If the controller loses a robot's shoulder axis, a steel lug 6 mm wide, moving on a radius of 44.5 mm, runs to the end of a curved groove in an aluminium casting. Something at each end of the groove must take the blow before metal meets metal. The groove is 20 mm deep and has round ends. Its outer wall lies at 48 mm radius; on the inside it is open to the reducer's body, 41 mm in radius, which turns with the lug. The lug clears the floor by 0.5 mm. The drive can push with 150 N m. The piece may be replaced after a hard crash, but must stay put through years of normal running, when nothing touches it. Two in each arm make 400 a year.

At 44.5 mm radius, 150 N m is a push of 3.4 kN. The lug covers 19.5 mm of the buffer's height, and the buffer is 5.7 mm wide on average, so the pressure is about 31 MPa once the rounded end has flattened. Soft rubber would be crushed. A urethane of about 55 Shore D bears it and still gives.

Such a material needs somewhere to go. I make the buffer 6 mm wide at its foot, 5.7 mm on average, in the 7 mm between reducer and outer wall, so that it can shorten by nearly a fifth before it fills that room and turns nearly solid. The stop is soft at first and firm at the end.

It is a curved block with round ends, 20 degrees between their centres, about 21 mm long and 20 mm high, as deep as the groove. One degree of draft lets it leave a simple mould.

It is bonded at the groove's end, because no screw head may lie in the lug's way. After a blow at speed it is cut out and replaced.

The model, in FreeCAD:

```python
"""Shoulder stop buffer."""

import math
import FreeCAD as App
import Part
from FreeCAD import Vector


def polar(radius, angle, z=0):
    return Vector(radius * math.cos(math.radians(angle)), radius * math.sin(math.radians(angle)), z)


SHOULDER = dict(name="Shoulder", pcd=89, buffer=20)
LUG_WIDTH = 6
BUFFER_ARC = 20
BUFFER_DRAFT = 1
d = SHOULDER
lug_r = d["pcd"] / 2


def slot_arc(width, z):
    """Outline of a round-ended slot along the lug circle."""
    r, a = width / 2, BUFFER_ARC / 2
    inner, outer = lug_r - r, lug_r + r
    return Part.Wire([
        Part.Arc(polar(outer, -a, z), polar(outer, 0, z), polar(outer, a, z)).toShape(),
        Part.Arc(polar(outer, a, z), polar(lug_r, a, z) + polar(r, a + 90), polar(inner, a, z)).toShape(),
        Part.Arc(polar(inner, a, z), polar(inner, 0, z), polar(inner, -a, z)).toShape(),
        Part.Arc(polar(inner, -a, z), polar(lug_r, -a, z) + polar(r, -a - 90), polar(outer, -a, z)).toShape(),
    ])


top_width = LUG_WIDTH - 2 * d["buffer"] * math.tan(math.radians(BUFFER_DRAFT))
buffer = Part.makeLoft([slot_arc(LUG_WIDTH, 0), slot_arc(top_width, d["buffer"])], True, True)

result = buffer
Part.show(result)
```
